Under each arm hinge of a folding drone, an 8 mm hinge pin stands 7 mm out of the lower ear of an aluminium fork, and has an M6 thread, 10.5 mm deep, in its end. An M6 × 12 screw with a washer 12 mm across and 1.6 mm thick must pull on the pin and so draw the two ears together, by a few tenths of a millimetre, with about 2 kN; this part passes that force from the washer to the ear. The ear is 26 mm wide there, and its bore has a 0.5 mm chamfer. Expect spray, mud and vibration, and 8,000 pieces a year.

The screw must never bottom on the pin, or the ears would stay loose. So the collar is 8.5 mm long round a 7 mm tail, and 1.5 mm is left to draw. The screw still has 8.9 mm in the thread.

Its bore is 8.1 mm, which slips over the pin without play that matters. At 14 mm outside it is a little wider than the washer and well inside the ear. On the ear it bears on the ring between the 9 mm mouth of the chamfer and 14 mm: 2,000 N / 90 mm² = 22 MPa, little for the aluminium.

A plain ring like this is turned from bar and parted off in one go. 303 stainless cuts freely; passivated, it stands the spray without a coating that could wear off under the washer. One outer edge has a 0.3 mm chamfer.

The model, in build123d:

```python
"""Pivot collar, drawn upside down: it bears on the ear at z = 0, and its chamfered end takes the washer."""

from build123d import *

PIN_D = 8
FOOT = (Align.CENTER, Align.CENTER, Align.MIN)
PIVOT_TAIL, PIVOT_DRAW = 7, 1.5  # the pivot's threaded end stands out under the fork, in a collar, so that it is solid where it is sheared
PIVOT_COLLAR = (14, PIN_D + 0.1, PIVOT_TAIL + PIVOT_DRAW)  # its screw draws the ears together onto the arm between them, until the arm turns at 12 N m


def sleeve(od, bore, length, edge=0.3):
    with BuildPart() as part:
        Cylinder(od / 2, length, align=FOOT)
        if edge:
            chamfer(part.edges().filter_by(GeomType.CIRCLE).sort_by(Axis.Z)[-1], edge)
        Cylinder(bore / 2, length, align=FOOT, mode=Mode.SUBTRACT)
    return part.part


result = sleeve(*PIVOT_COLLAR)
```
